- Closes the top of a milling head's sheet cover against chips and mist.
- Datum: the front face of the column behind the cover, its middle, and its foot (z 0).
- Cover: front wall 277 mm ahead, 216 mm wide, top edge at z 494. Slanting corners lead back to side walls 276 mm apart, which begin 245 mm ahead.
- The side walls' top edges rise in a straight line from the front wall's edge to z 655 at 177 mm ahead, and run level from there to the column.
- The slanting corners' top edges stay level for 3 mm on each side of a bend. So they lie below the side walls' line, by 1 to 4 mm along the corner and by up to 10 mm where the side wall begins.
- A motor in the middle reaches 68 mm ahead of the column, and must stay open to the air.
- On the left, a cable chain's moving end rises past z 680. It takes up 72 to 133 mm from the middle, and 73 to 159 mm ahead.
- The hood stays on the cover for good.
- 150 a year.

The cover's top edges set the shape: a slope, then a level part. Both come from one piece of 1.52 mm DC01, laser-cut with a single bend at the knee. It lies on the edges of the front and side walls and is welded there, because it never has to come off. The sheet alone doesn't touch the slanting corners: square to the hood, the gap there is 1 to 2 mm, and it grows to 5 mm at the side wall's bend (10 mm × cos 58°). Chips and mist would get in there, so both corners are filled with weld over a copper backing bar, and ground flush outside. The model below shows the hood with these fillings; the blank is cut without them.

- It is 276 mm wide, as the side walls are. Its two front corners are cut off along the cover's slanting corners, so nothing sticks out.
- The level part ends 78 mm ahead of the column, 10 mm short of the motor.
- A notch in the rear left corner, 67 × 86 mm, lets the cable chain's end rise through. It leaves 5 mm in front and only about 1 mm beside it, so the cover must be set with care. The notch is open to the rear, so the cover with its hood slides in from the front past a chain already fitted.

The part in CadQuery (millimetres):

```python
"""Hood."""

import math
import cadquery as cq

THIN = 1.52
COVER_HALF, COVER_FACE_HALF = 138, 108
COVER_FRONT = -277
COVER_FACET = -245
COVER_BROW = 494
COVER_TOP = 655
HOOD_KNEE = -177
HOOD_BACK = -78
HOOD_SLOPE = (COVER_TOP - COVER_BROW) / (HOOD_KNEE - COVER_FRONT)
HOOD_NOTCH = (-71, -164)


def make_hood():
    rise = math.atan(HOOD_SLOPE)
    facet_x, facet_y = COVER_HALF - COVER_FACE_HALF, COVER_FACET - COVER_FRONT
    facet_length = math.hypot(facet_x, facet_y)
    land = 2 * THIN  # the cover's edge stays level so far on each side of a bend
    shoulder = COVER_BROW + HOOD_SLOPE * (facet_y - land)
    root = COVER_BROW + 1.5 * THIN  # the weld fillings reach up into the sheet

    # bent sheet, with one thickness as inner radius
    knee = (HOOD_KNEE, COVER_TOP)
    outer_knee = (HOOD_KNEE - THIN * math.tan(rise / 2), COVER_TOP + THIN)
    hood = (
        cq.Workplane("YZ", origin=(-COVER_HALF, 0, 0))
        .polyline([
            (COVER_FRONT, COVER_BROW),
            knee,
            (HOOD_BACK, COVER_TOP),
            (HOOD_BACK, COVER_TOP + THIN),
            outer_knee,
            (COVER_FRONT - THIN * math.sin(rise), COVER_BROW + THIN * math.cos(rise)),
        ])
        .close()
        .extrude(2 * COVER_HALF)
        .edges(cq.selectors.NearestToPointSelector((0, *knee)))
        .fillet(THIN)
        .edges(cq.selectors.NearestToPointSelector((0, *outer_knee)))
        .fillet(2 * THIN)
    )

    slope = cq.Plane(origin=(0, COVER_FRONT, COVER_BROW), xDir=(1, 0, 0), normal=(0, -HOOD_SLOPE, 1))
    corner = (
        cq.Workplane(slope)
        .polyline([(COVER_FACE_HALF, 0), (COVER_HALF, 0), (COVER_HALF, facet_y / math.cos(rise))])
        .close()
        .extrude(2 * THIN, both=True)
    )
    hood = hood.cut(corner).cut(corner.mirror("YZ"))

    # weld filling between the sheet and the cover's slanting corner, and on round the bend to the side wall
    face = cq.Plane(
        origin=(COVER_FACE_HALF, COVER_FRONT, 0),
        xDir=(facet_x, facet_y, 0),
        normal=(facet_y, -facet_x, 0),
    )
    weld = (
        cq.Workplane(face)
        .polyline([
            (0, COVER_BROW),
            (land, COVER_BROW),
            (facet_length - land, shoulder),
            (facet_length, shoulder),
            (facet_length, root + HOOD_SLOPE * facet_y),
            (0, root),
        ])
        .close()
        .extrude(-THIN)
    )
    bend = (
        cq.Workplane("YZ", origin=(COVER_HALF, 0, 0))
        .polyline([
            (COVER_FACET, shoulder),
            (COVER_FACET + land, shoulder),
            (COVER_FACET + land, root + HOOD_SLOPE * (facet_y + land)),
            (COVER_FACET, root + HOOD_SLOPE * facet_y),
        ])
        .close()
        .extrude(-THIN)
    )
    for filling in (weld, bend):
        hood = hood.union(filling).union(filling.mirror("YZ"))

    # the chain comes out here
    notch = (
        cq.Workplane("XY", origin=(-COVER_HALF, HOOD_NOTCH[1], COVER_TOP))
        .box(HOOD_NOTCH[0] + COVER_HALF, HOOD_BACK - HOOD_NOTCH[1], THIN, centered=False)
    )
    return hood.cut(notch)


result = make_hood()
```
